Design the cross wall that stands at each end of a battery in a robot's welded aluminium hull, and holds the battery and an electronics shelf. Measured from the hull's middle and its inner floor, the 10.5 kg battery reaches 80 mm along the hull; its ears need M5 fixings 103 mm along and 152 mm each side, the shelf needs M5 fixings 103 mm along and 100 mm each side, and both rest at 114 mm height, where at one end an M5 pin at 136 mm to one side must stop the battery going in backwards. The hull's sides are 428 mm apart, a motor's foot comes to 100 mm from the middle near the floor and its body to 119 mm higher up, the robot may roll over, and 200 walls are needed a year.

A single bend gives both the wall and the ledge that the fixings need. The part is laser-cut from 3 mm 5052-H32, which welds to the hull's floor and sides along its full 428 mm.

The web stands 84 mm from the middle, 4 mm clear of the battery. The ledge turns away from the battery at 114 mm height and is 28 mm deep, so it ends at 112 mm, 7 mm short of the motor. The fixings lie 19 mm from the web's battery face, clear of both the bend and the free edge.

A 3 mm sheet gives M5 fewer than four threads. They would hold the battery when the robot rolls over, as its 103 N puts only 26 N on each of its four fixings, but threads in soft aluminium wear and strip when screws are tightened again and again. Four holes of 6.4 mm therefore take steel clinch nuts. The pin's hole is in every piece, so both ends use the same part. Two 56 mm windows pierce the web.

The part in CadQuery (millimetres):

```python
"""Battery bulkhead.

x runs away from the battery, from the web's battery face, which stands 84 from the hull's middle; z runs up from the inner floor.
FLOOR_Z and BULKHEAD_TOP are heights above the ground.
"""

import cadquery as cq

HULL_Y = 220
FLOOR_Z = 55
TUB_T = 4
SIDE_T = 6
INSIDE_Y = HULL_Y - SIDE_T
INSIDE_Z = FLOOR_Z + TUB_T
BULKHEAD_T, BULKHEAD_FLANGE, BULKHEAD_TOP, NUT_LINE = 3, 28, 173, 19
SHELF_SCREW_Y, BATTERY_EAR_Y = 100, 152
CODING_STUD_Y = 136
CLINCH = {5: (6.4, 8.7, 2), 6: (8.75, 11, 4)}  # a clinch nut's hole, body and height
BULKHEAD_HEIGHT, BULKHEAD_WINDOW, BULKHEAD_WINDOW_Z = BULKHEAD_TOP - INSIDE_Z, 56, 52
BATTERY_BULKHEAD = dict(ends=(-INSIDE_Y, INSIDE_Y), nuts=(-BATTERY_EAR_Y, -SHELF_SCREW_Y, SHELF_SCREW_Y, BATTERY_EAR_Y), windows=(-50, 50), studs=(CODING_STUD_Y,))


def bulkhead(ends, nuts, windows, studs):
    """A web across the floor with a flange for clinch nuts"""
    t, h = BULKHEAD_T, BULKHEAD_HEIGHT
    middle = (ends[0] + ends[1]) / 2
    wall = (
        cq.Workplane("XZ", origin=(0, ends[1], 0))
        .polyline([(0, 0), (t, 0), (t, h - t), (BULKHEAD_FLANGE, h - t), (BULKHEAD_FLANGE, h), (0, h)])
        .close()
        .extrude(ends[1] - ends[0])
        .edges(cq.selectors.NearestToPointSelector((0, middle, h)))
        .fillet(2 * t)
        .edges(cq.selectors.NearestToPointSelector((t, middle, h - t)))
        .fillet(t)
    )
    flange = cq.Workplane("XY", origin=(NUT_LINE, 0, h))
    return (
        wall.copyWorkplane(flange)
        .pushPoints([(0, y) for y in nuts])
        .hole(CLINCH[5][0], t)
        .copyWorkplane(flange)
        .pushPoints([(0, y) for y in studs])
        .hole(5, t)
        .copyWorkplane(cq.Workplane("YZ"))
        .pushPoints([(y, BULKHEAD_WINDOW_Z) for y in windows])
        .circle(BULKHEAD_WINDOW / 2)
        .cutBlind(t)
    )


result = bulkhead(**BATTERY_BULKHEAD)
```
